- Carries brake air from the coupling face through a filter chamber to the pipe, and holds the head on a trailer panel. 8.5 bar, factor 1.5; road salt; 100,000 a year.
- Datum: seal axis Z, coupling face Z = 0, panel towards +X.
- Panel: 27 mm square hole, 3 to 8 mm thick, front at X = 60; M24 x 1.5 nut, 55 N·m. Port M16 x 1.5, 12 mm fitting. Common axis Z = -25.
- Face seal: 32 mm flange, underside Z = -8.
- Face plate: seat Z = -7, M4 at (-24.4, ±8.9); ear seat Z = -3, M4 pin at (26, 26).
- Guide plate: seat Z = 7.5, M6 at (50, ±17.5). Each plate pulls 550 N.
- Cover stops on a 6 mm round at (31.6, 15), up to Z = 5.
- Basket: 28.4 mm across, seat 20.5 mm at Z = -12.
- Plug: 37 mm head at Z = -54, 30.6 mm nose to Z = -32; two lugs to radius 18.1, Z = -46 to -42, 670 N; pushed 1.5 mm, quarter turn. O-ring 30 x 2.5 at Z = -35.6.

So many seats at different heights, at this volume, call for a die casting in A380. The die parts across the seal axis and opens along it, which forms the chamber; a slide forms stud and air passage. Pockets core out the square neck round the passage.

The nut pulls about 55 / (0.2 x 0.024) = 11.5 kN. Between the 21.6 mm thread relief and the 16 mm port there are 165 mm², so the stud sees 69 MPa. The neck is 30.5 mm wide, which leaves a shoulder on all four sides of the hole.

Threads and sealing bores are machined, and so are the turning grooves and pockets for the plug's lugs, which undercut the die's pull. The O-ring's groove is 34.6 mm across, so the cord has 2.0 mm of room and is squeezed 20%. The lugs rest in pockets 1.2 mm deeper than the turning groove, and the plug cannot turn until it is pushed. At the face, a collar makes the seal's recess 3 mm deep, to back the flange against the air.

CAD program (CadQuery, mm):

```python
"""Body."""

import cadquery as cq
from math import acos, atan2, cos, degrees, hypot, radians, sin, sqrt, tan

DRAFT, CORE_DRAFT, BLEND = 1.5, 2.5, 1
PARTING, DECK_Z, FLANGE_Z, SEAT_Z, LUG_Z, PEDESTAL_Z = -10.5, -11.7, -8, -7, -3, 7.5
CHAMBER_R, MOUTH_Z, FLANGE_R, LAND_R = 20.2, -54, 23.8, 22.6
NECK_W, NECK_Z, SHOULDER_X, POCKET_W, POCKET_X = 30.5, -39.5, 60, 24.5, 56.3  # full enough to leave a shoulder all round the standard square
PORT_Z, TUBE_R, POCKET_FLOOR_Z = -25, 11, -30.5
BOSS_X, BOSS_R, BOSS_HOLE_R, BRIDGE_W, MARK_R, MARK_Y = 40, 10, 7, 10.5, 2.5, 10.5
SQUARE, SQUARE_X = 26.5, 62.5  # fits the square hole of a trailer's panel, 3 to 8 mm thick
STUD_D, PITCH, STUD_X, RELIEF_D, RELIEF_W = 24, 1.5, 79, 21.6, 3  # M24 x 1.5 bulkhead thread
PORT_D, PORT_DEPTH, TAP_LEAD, PORT_DRILL_DEPTH, PORT_MOUTH_D = 16, 13, 3, 19, 17.5  # M16 x 1.5 port to ISO 9974-1: full thread, then the tap's lead
PIVOT, GUIDE_SCREWS, PILLAR_R, PEDESTAL_WALL = (26, 26), [(50, 17.5), (50, -17.5)], 6.5, 4.5
FACE_SCREW_R, FACE_SCREW_ANGLE, EAR_R, SCREW_BOSS_R, SCREW_BOSS_Z = 26, 20, 6, 4, -18
GUIDE_THREAD, GUIDE_THREAD_DEPTH, GUIDE_DRILL_DEPTH, FACE_THREAD = 6, 14, 16, 4
POST_ARM, POST_ANGLE, POST_R, POST_Z = 12.3, 297, 3, 5  # the cover's stop
RECESS_D, INLET_D, SEAT_D, FLOOR_Z, PASSAGE_D, CORE_D = 33.4, 16, 20.5, -12, 14, 31.4
COLLAR_R, COLLAR_Z = 17.8, -5  # under the face plate's dome, it backs the seal's flange against the air pressure
BACK_W, BACK_X, BACK_R, BACK_TUBE_R, BACK_Z = 23.4, 56.4, 19, 9, -24.5  # pocket under the guide plate
HEAD_BORE = 37.4
HEAD_T = 2.9
PUSH = 1.5
QUARTER = 90
LEDGE_BORE, BORE_D, BORE_Z, LEAD_IN = 32, 31, -30, 30
LUG_PATH_R = 10.3
GROOVE_PATH_R = 10.4
LUG_ROUND = 16
LUG_SWEEP = 6
POCKET_Z, GROOVE_Z, GROOVE_W = -46, -44.8, 5
RING_Z = -35.6
RING_GROOVE_D = 34.6
RING_GROOVE_W = 3.4
JOGGLE = (23, 28)
DOME_SLOPE = 60
PIN_THREAD = 4
PIN_TAP_DEPTH, PIN_DRILL_DEPTH = 6.1, 7.2
RIM_R = 11.5


def polar(radius, angle, about=(0, 0)):
    return about[0] + radius * cos(radians(angle)), about[1] + radius * sin(radians(angle))


def run(height, angle=DRAFT):
    """How far a wall that leans by angle moves sideways over its height."""
    return abs(height) * tan(radians(angle))


PORT = cq.Plane((0, 0, PORT_Z), (0, 1, 0), (0, 0, -1))  # its y runs along the port's axis
JOGGLE_PLANE = cq.Plane((0, 0, 0), (1, 1, 0), (1, -1, 0))
FACE_SCREWS = [polar(FACE_SCREW_R, 180 + side * FACE_SCREW_ANGLE) for side in (1, -1)]
PEDESTAL_R, SPREAD = hypot(*GUIDE_SCREWS[0]) + PILLAR_R, degrees(atan2(*GUIDE_SCREWS[0][::-1]))
HEAD_Z = MOUTH_Z + HEAD_T + 0.1 + PUSH
LEDGE_Z = GROOVE_Z + GROOVE_W
ENTRY_SLOT, TURN_GROOVE, LOCK_POCKET = (LUG_PATH_R, -QUARTER, -QUARTER), (GROOVE_PATH_R, -QUARTER, 0), (LUG_PATH_R, 0, 0)


def drafted(outline, start, end, angle=DRAFT):
    """A prism of the outline that narrows from the height start to the height end."""
    return cq.Workplane("XY", origin=(0, 0, start)).placeSketch(outline).extrude(end - start, taper=angle)


def lofted(outline, start, end, angle=DRAFT, lead=0):
    """A drafted prism of an outline given as a function of its inset; its walls run on by lead below the start."""
    wires = [
        outline(inset).reset().faces().val().outerWire().moved(cq.Location(cq.Vector(0, 0, z)))
        for inset, z in ((-run(lead, angle), start - lead), (run(end - start, angle), end))
    ]
    return cq.Workplane(obj=cq.Solid.makeLoft(wires, True))


def turned(points, corner=None, radius=0, plane="XZ"):
    """A solid of revolution from (radius, height) points, rounded at the corner given by index."""
    section = cq.Sketch().face(cq.Workplane().polyline(points).close().val())
    if radius:
        section = section.vertices(cq.selectors.NearestToPointSelector((*points[corner], 0))).fillet(radius)
    return cq.Workplane(plane).placeSketch(section).revolve(360, (0, 0, 0), (0, 1, 0))


def cone(bottom_r, top_r, start, end, at=(0, 0)):
    return cq.Solid.makeCone(bottom_r, top_r, end - start, cq.Vector(*at, start))


def slot(start, end, width):
    """The outline of a slot with its round ends about two points."""
    (x, y), (u, v) = start, end
    middle = ((x + u) / 2, (y + v) / 2)
    return cq.Sketch().push([middle]).slot(hypot(u - x, v - y), width, degrees(atan2(v - y, u - x))).reset()


def bayonet(path_r, start, end, low, width=LUG_ROUND):
    """Two opposite round-ended arcs up to the ledge: slots, grooves and pockets."""
    start, end = start - LUG_SWEEP, end + LUG_SWEEP
    middle, inner, outer = (start + end) / 2, path_r - width / 2, path_r + width / 2
    arc = (
        cq.Workplane("XY", origin=(0, 0, low))
        .moveTo(*polar(outer, start))
        .threePointArc(polar(outer, middle), polar(outer, end))
        .threePointArc(polar(width / 2, end + 90, polar(path_r, end)), polar(inner, end))
        .threePointArc(polar(inner, middle), polar(inner, start))
        .threePointArc(polar(width / 2, start - 90, polar(path_r, start)), polar(outer, start))
        .close()
        .extrude(LEDGE_Z - low)
    )
    return arc.union(arc.rotate((0, 0, 0), (0, 0, 1), 180))


def flange_outline():
    """The round flange with the ears of the face screws."""
    return (
        cq.Sketch()
        .circle(FLANGE_R)
        .push(FACE_SCREWS)
        .circle(EAR_R)
        .reset()
        .clean()
        .vertices(cq.selectors.BoxSelector((-FLANGE_R, -FLANGE_R, -1), (0, FLANGE_R, 1)))
        .fillet(1.5)
    )


def pedestal_outline(inset=0):
    """A curved wall between the two pillars of the guide screws."""
    x, y = GUIDE_SCREWS[0]
    outer, inner, pillar = PEDESTAL_R - inset, PEDESTAL_R - PEDESTAL_WALL + inset, PILLAR_R - inset
    reach = hypot(x, y)
    u, v = polar(inner, SPREAD - degrees(acos((inner**2 + reach**2 - pillar**2) / (2 * inner * reach))))
    ring = (
        cq.Workplane()
        .moveTo(*polar(outer, -SPREAD))
        .threePointArc((outer, 0), polar(outer, SPREAD))
        .threePointArc((x - pillar, y), (u, v))
        .threePointArc((inner, 0), (u, -v))
        .threePointArc((x - pillar, -y), polar(outer, -SPREAD))
        .close()
    )
    return (
        cq.Sketch()
        .face(ring.val())
        .vertices(cq.selectors.BoxSelector((0, -NECK_W / 2, -1), (PEDESTAL_R, NECK_W / 2, 1)))
        .fillet(2 + inset)
    )


def chamber_side_outline(inset=0):
    """The neck's pocket between the chamber and the blind boss."""
    half, near = POCKET_W / 2 - inset, BOSS_X - BRIDGE_W / 2 - inset
    chamber_r, boss_r = CHAMBER_R + inset, BOSS_R + inset
    chamber_x, boss_y = sqrt(chamber_r**2 - half**2), sqrt(boss_r**2 - (BOSS_X - near) ** 2)
    outline = (
        cq.Workplane()
        .moveTo(chamber_x, -half)
        .lineTo(near, -half)
        .lineTo(near, -boss_y)
        .threePointArc((BOSS_X - boss_r, 0), (near, boss_y))
        .lineTo(near, half)
        .lineTo(chamber_x, half)
        .threePointArc((chamber_r, 0), (chamber_x, -half))
        .close()
    )
    return cq.Sketch().face(outline.val()).vertices().fillet(1.2 - inset)


def stud_side_outline(inset=0):
    """The neck's pocket between the blind boss and the shoulder."""
    half, far, end = POCKET_W / 2 - inset, BOSS_X + BRIDGE_W / 2 + inset, POCKET_X - inset
    boss_r = BOSS_R + inset
    boss_y = sqrt(boss_r**2 - (far - BOSS_X) ** 2)
    outline = (
        cq.Workplane()
        .moveTo(end, -half)
        .lineTo(end, half)
        .lineTo(far, half)
        .lineTo(far, boss_y)
        .threePointArc((BOSS_X + boss_r, 0), (far, -boss_y))
        .lineTo(far, -half)
        .close()
    )
    return cq.Sketch().face(outline.val()).vertices().fillet(1.2 - inset)


def back_outline(inset=0):
    """The pocket under the guide plate."""
    half, end, back_r = BACK_W / 2 - inset, BACK_X - inset, BACK_R + inset
    back_x = sqrt(back_r**2 - half**2)
    outline = (
        cq.Workplane()
        .moveTo(back_x, -half)
        .lineTo(end, -half)
        .lineTo(end, half)
        .lineTo(back_x, half)
        .threePointArc((back_r, 0), (back_x, -half))
        .close()
    )
    return cq.Sketch().face(outline.val()).vertices().fillet(2 - inset)


def make_deck():
    """Flange above the parting, gusset, pivot lug and pedestal: the side of the casting that carries the plates."""
    pillar, side, foot = GUIDE_SCREWS[0], PIVOT[0] - PILLAR_R, POCKET_W / 2
    arm = slot(pillar, PIVOT, 2 * PILLAR_R)
    gusset = cq.Sketch().face(
        cq.Workplane()
        .moveTo(side, foot)
        .lineTo(pillar[0] - 3, foot)
        .lineTo(*pillar)
        .lineTo(PIVOT[0], PIVOT[1] + PILLAR_R)
        .threePointArc(polar(PILLAR_R, 135, PIVOT), (side, PIVOT[1]))
        .close()
        .val()
    )
    joggle = (  # room for the face plate's joggle
        cq.Workplane(JOGGLE_PLANE)
        .polyline([(0, FLANGE_Z), (JOGGLE[0], FLANGE_Z), (JOGGLE[1] + 1.5, LUG_Z), (0, LUG_Z)])
        .close()
        .extrude(2 * PILLAR_R, both=True)
    )
    lug = drafted(arm, PARTING, LUG_Z).union(drafted(gusset, PARTING, LUG_Z)).cut(joggle)

    pedestal_layer = (
        drafted(pedestal_outline(), DECK_Z, PARTING, 0)
        .union(drafted(arm, DECK_Z, PARTING, 0))
        .union(drafted(gusset, DECK_Z, PARTING, 0))
        .faces("<Z")
        .edges()
        .fillet(BLEND)
    )
    deck = (
        pedestal_layer.union(drafted(flange_outline(), PARTING, FLANGE_Z))
        .union(lug)
        .union(lofted(pedestal_outline, PARTING, PEDESTAL_Z))
        .union(cone(LAND_R, LAND_R - 0.2, FLANGE_Z, SEAT_Z))  # the face plate's seat
    )
    for screw in FACE_SCREWS:
        deck = deck.union(cone(EAR_R - 0.3, EAR_R - 0.5, FLANGE_Z, SEAT_Z, screw))
    root = COLLAR_R + run(COLLAR_Z - SEAT_Z, 90 - DOME_SLOPE)  # collar round the seal's recess
    deck = deck.union(turned([(0, FLANGE_Z), (root + BLEND, SEAT_Z), (root, SEAT_Z), (COLLAR_R, COLLAR_Z), (0, COLLAR_Z)], 2, 0.6))
    return deck.union(cone(POST_R + run(POST_Z - PARTING, 1), POST_R, PARTING, POST_Z, polar(POST_ARM, POST_ANGLE, PIVOT)))


def make_neck():
    """The square neck, pocketed round the air passage and the blind boss."""
    hole_top_r = BOSS_HOLE_R - run(POCKET_FLOOR_Z - NECK_Z, CORE_DRAFT)
    tube = cq.Workplane("YZ", origin=(0, 0, PORT_Z)).circle(TUBE_R).extrude(SHOULDER_X)
    pockets = (
        lofted(chamber_side_outline, NECK_Z, POCKET_FLOOR_Z, CORE_DRAFT, lead=2)
        .union(lofted(stud_side_outline, NECK_Z, POCKET_FLOOR_Z, CORE_DRAFT, lead=2))
        .union(cone(BOSS_HOLE_R, hole_top_r, NECK_Z, POCKET_FLOOR_Z, (BOSS_X, 0)))
        .cut(tube)
        .edges()
        .filter(lambda e: e.BoundingBox().zmin > NECK_Z + 1 and e.BoundingBox().ylen > 0.1)
        .fillet(0.6)
    )

    top, bottom = NECK_W / 2, NECK_W / 2 - run(PARTING - NECK_Z, 1)
    marks = (  # ejector marks
        cq.Workplane("XY", origin=(0, 0, NECK_Z))
        .pushPoints([(BOSS_X, MARK_Y), (BOSS_X, -MARK_Y)])
        .circle(MARK_R)
        .extrude(0.3)
    )
    return (
        cq.Workplane("YZ")
        .polyline([(-bottom, NECK_Z), (bottom, NECK_Z), (top, PARTING), (-top, PARTING)])
        .close()
        .extrude(SHOULDER_X)  # the shoulder is square to the stud
        .faces("<Z")
        .edges("|X")
        .fillet(0.8)
        .cut(pockets)
        .cut(marks)
    )


def make_outside():
    """The casting without its stud and its cores."""
    root = CHAMBER_R + run(MOUTH_Z - DECK_Z)
    back_tube = turned([(0, 0), (BACK_TUBE_R, 0), (BACK_TUBE_R, STUD_X), (0, STUD_X)], plane=PORT)
    pocket = lofted(back_outline, PEDESTAL_Z, BACK_Z).cut(back_tube)

    # everything round the chamber below the parting, with blended corners between the neck's sides and the chamber
    flange_layer = drafted(flange_outline(), DECK_Z, PARTING, 0).faces("<Z").edges().fillet(BLEND)
    chamber = turned(
        [(0, MOUTH_Z), (CHAMBER_R, MOUTH_Z), (root, DECK_Z), (root + 1.3, DECK_Z), (root + 1.3, PARTING), (0, PARTING)], 2, BLEND
    )
    outside = (
        flange_layer.union(make_neck())
        .union(chamber)
        .edges()
        .filter(
            lambda e: e.Length() > NECK_W / 2
            and CHAMBER_R / 2 < e.Center().x < CHAMBER_R
            and abs(e.Center().y) > POCKET_W / 2 + 1
            and e.Center().z < DECK_Z - 2 * BLEND
        )
        .fillet(0.8)
    )

    outside = outside.union(make_deck())
    for x, y in FACE_SCREWS:
        web = slot((0.7 * x, 0.7 * y), (x, y), 2 * SCREW_BOSS_R)
        outside = outside.union(drafted(web, DECK_Z, SCREW_BOSS_Z).faces("<Z").edges().fillet(0.6))

    for side, (x, _) in ((1, PIVOT), (-1, GUIDE_SCREWS[1])):  # blends of the neck with gusset and pillar
        start = x - PILLAR_R + BLEND
        blend = (
            cq.Workplane("YZ", origin=(start, 0, 0))
            .center(side * NECK_W / 2, DECK_Z)
            .rect(2 * BLEND - 0.2, 2 * BLEND - 0.2)
            .extrude(POCKET_X - start)
        )
        hollow = (
            cq.Workplane("YZ", origin=(start, 0, 0))
            .center(side * (NECK_W / 2 + BLEND), DECK_Z - BLEND)
            .circle(BLEND + 0.05)
            .extrude(POCKET_X - start)
        )
        outside = outside.union(blend.cut(hollow))

    square = (
        cq.Workplane("YZ", origin=(SHOULDER_X - 1, 0, PORT_Z))
        .rect(SQUARE, SQUARE)
        .extrude(SQUARE_X - SHOULDER_X + 1)
        .edges("|X")
        .fillet(1)
    )
    return outside.cut(pocket).union(square)


def make_cores():
    """Filter chamber with its inlet, and the air passage, as cast."""
    r, inlet, gutter = CORE_D / 2, INLET_D / 2, FLOOR_Z + 0.8
    chamber = turned([(0, MOUTH_Z - 1), (r, MOUTH_Z - 1), (r - run(MOUTH_Z - 1 - gutter), gutter), (RIM_R + 0.5, gutter), (RIM_R - 0.5, FLOOR_Z),
                      (SEAT_D / 2, FLOOR_Z), (inlet, gutter), (inlet - 0.2, PARTING), (inlet + 0.2, SEAT_Z), (0, SEAT_Z)], 2, 0.6)
    passage = turned([(0, 0), (PASSAGE_D / 2 - run(STUD_X, 1), 0), (PASSAGE_D / 2, STUD_X + 1), (0, STUD_X + 1)], plane=PORT)
    return chamber, passage


r, root, relief = STUD_D / 2, RELIEF_D / 2, SQUARE_X + RELIEF_W
drill, thread, bottom = (PORT_D - PITCH) / 2, STUD_X - PORT_DEPTH - TAP_LEAD, STUD_X - PORT_DRILL_DEPTH
body = make_outside().union(
    turned([(0, SQUARE_X), (root, SQUARE_X), (root, relief), (r, relief), (r, STUD_X - PITCH), (r - PITCH, STUD_X), (0, STUD_X)], plane=PORT)
)
for core in make_cores():
    body = body.cut(core)
# port
body = body.cut(
    turned([(0, STUD_X), (0, bottom - run(drill, 20)), (drill, bottom), (drill, thread), (PORT_D / 2, thread),
            (PORT_D / 2, STUD_X - (PORT_MOUTH_D - PORT_D) / 2), (PORT_MOUTH_D / 2, STUD_X)], plane=PORT)
)
# the plug's counterbore, ledge and bore, and the O-ring's groove
body = body.cut(
    turned([(0, MOUTH_Z), (HEAD_BORE / 2, MOUTH_Z), (HEAD_BORE / 2, HEAD_Z), (LEDGE_BORE / 2, HEAD_Z), (LEDGE_BORE / 2, LEDGE_Z),
            (BORE_D / 2, LEDGE_Z + run((LEDGE_BORE - BORE_D) / 2, 90 - LEAD_IN)), (BORE_D / 2, BORE_Z), (0, BORE_Z)])
)
body = body.cut(cq.Workplane("XY", origin=(0, 0, RING_Z - RING_GROOVE_W / 2)).circle(RING_GROOVE_D / 2).extrude(RING_GROOVE_W))
# bayonet, locked clockwise: entry slots, quarter-turn grooves, locking pockets
for arc, low in ((ENTRY_SLOT, MOUTH_Z), (TURN_GROOVE, GROOVE_Z), (LOCK_POCKET, POCKET_Z)):
    body = body.cut(bayonet(*arc, low))
# seal recess
body = body.cut(cq.Workplane("XY", origin=(0, 0, FLANGE_Z)).circle(RECESS_D / 2).extrude(COLLAR_Z - FLANGE_Z))
# screw holes and the pivot pin's hole
for points, top, diameter, depth in (
    (FACE_SCREWS, SEAT_Z, FACE_THREAD, SEAT_Z - SCREW_BOSS_Z),
    (GUIDE_SCREWS, PEDESTAL_Z, GUIDE_THREAD, GUIDE_THREAD_DEPTH),
    (GUIDE_SCREWS, PEDESTAL_Z, GUIDE_THREAD - 1, GUIDE_DRILL_DEPTH),
    ([PIVOT], LUG_Z, PIN_THREAD, PIN_TAP_DEPTH),
    ([PIVOT], LUG_Z, PIN_THREAD - 0.7, PIN_DRILL_DEPTH),
):
    body = body.cut(cq.Workplane("XY", origin=(0, 0, top)).pushPoints(points).circle(diameter / 2).extrude(-depth))

result = body
```
